Design the piston for a 25 mm double-acting cylinder that works at up to 7 bar. It is also one of the two guides of the moving group, and sees a side load of about 95 N.

From its lower face upward along the axis: an M5 nut clamps it from below against a 1.5 mm disc and the rod's shoulder above. The rod's spigot is 5.96 mm and carries a small O-ring, which enters from the top. At the upper end sits a ring magnet, 23 x 15 x 3 mm, brittle, which the disc keeps on. On stock are an O-ring 21 x 2 and a split PTFE guide strip, 2.5 wide and 1.55 thick. The lower face lands on a ring 12 to 16 mm across.

Height is short: 13 mm at most. We build 1,000 a year.

Seal and guide are bought, so the metal must never touch the cylinder. The disc is 24.6 mm, 0.2 mm clear all round. It is turned from 6061-T6: light, and strong enough for 344 N.

The O-ring's groove has a root of 21.4 mm, which leaves 1.8 mm for a 2 mm cord. That 10% squeeze seals with little drag. The strip's groove, 21.86 mm at the root, brings the strip to 24.96 mm; 95 N on 25 x 2.5 mm is 1.5 MPa. Both grooves are 2.6 mm wide, with 1 mm of metal between them.

Above the 8.4 mm disc, a 14.8 mm hub centres the magnet. It is 3.2 mm high, 0.2 more than the magnet, so the nut clamps aluminium and spares the ferrite. The whole is 11.6 mm high. The 6 mm bore opens in a 30° cone at the top, so that the rod's O-ring enters uncut.

The part in FreeCAD (millimetres):

```python
"""Piston."""

import FreeCAD as App
import Part
from FreeCAD import Vector
from math import radians, tan

EDGE = 0.3  # broken edges and lead-ins
BORE_D = 25
LEAD_IN, LEAD_ANGLE = 0.4, 30  # cone at each edge that a seal passes
LEAD_L = LEAD_IN / tan(radians(LEAD_ANGLE))
PISTON_D, PISTON_DISC, PISTON_BORE = BORE_D - 0.4, 8.4, 6  # only seal and wear band touch the cylinder
PISTON_GROOVE_D = 21.4
PISTON_GROOVE_W = 2.6
PISTON_GROOVE_Z = 2.5
BAND_T = 1.55
BAND_H = 2.5
BAND_GROOVE_D, BAND_GROOVE_W, BAND_GROOVE_Z = BORE_D - 2 * BAND_T - 0.04, BAND_H + 0.1, 6.1
MAGNET_BORE = 15
MAGNET_H = 3
PISTON_HUB_D, PISTON_H = MAGNET_BORE - 0.2, PISTON_DISC + MAGNET_H + 0.2  # the nut clamps the hub and spares the magnet


def groove(outer, root, middle, width):
    """The four corners of a seal groove, going up."""
    return [(outer, middle - width / 2), (root, middle - width / 2), (root, middle + width / 2), (outer, middle + width / 2)]


outline = [
        (PISTON_BORE, 0), (PISTON_D - 2 * EDGE, 0), (PISTON_D, EDGE),
        *groove(PISTON_D, PISTON_GROOVE_D, PISTON_GROOVE_Z, PISTON_GROOVE_W),
        *groove(PISTON_D, BAND_GROOVE_D, BAND_GROOVE_Z, BAND_GROOVE_W),
        (PISTON_D, PISTON_DISC - EDGE), (PISTON_D - 2 * EDGE, PISTON_DISC), (PISTON_HUB_D, PISTON_DISC),
        (PISTON_HUB_D, PISTON_H - EDGE), (PISTON_HUB_D - 2 * EDGE, PISTON_H),
        (PISTON_BORE + 2 * LEAD_IN, PISTON_H), (PISTON_BORE, PISTON_H - LEAD_L)]

points = [Vector(d / 2, 0, z) for d, z in outline]
profile = Part.Face(Part.makePolygon(points + points[:1]))

result = profile.revolve(Vector(0, 0, 0), Vector(0, 0, 1), 360)
Part.show(result)
```
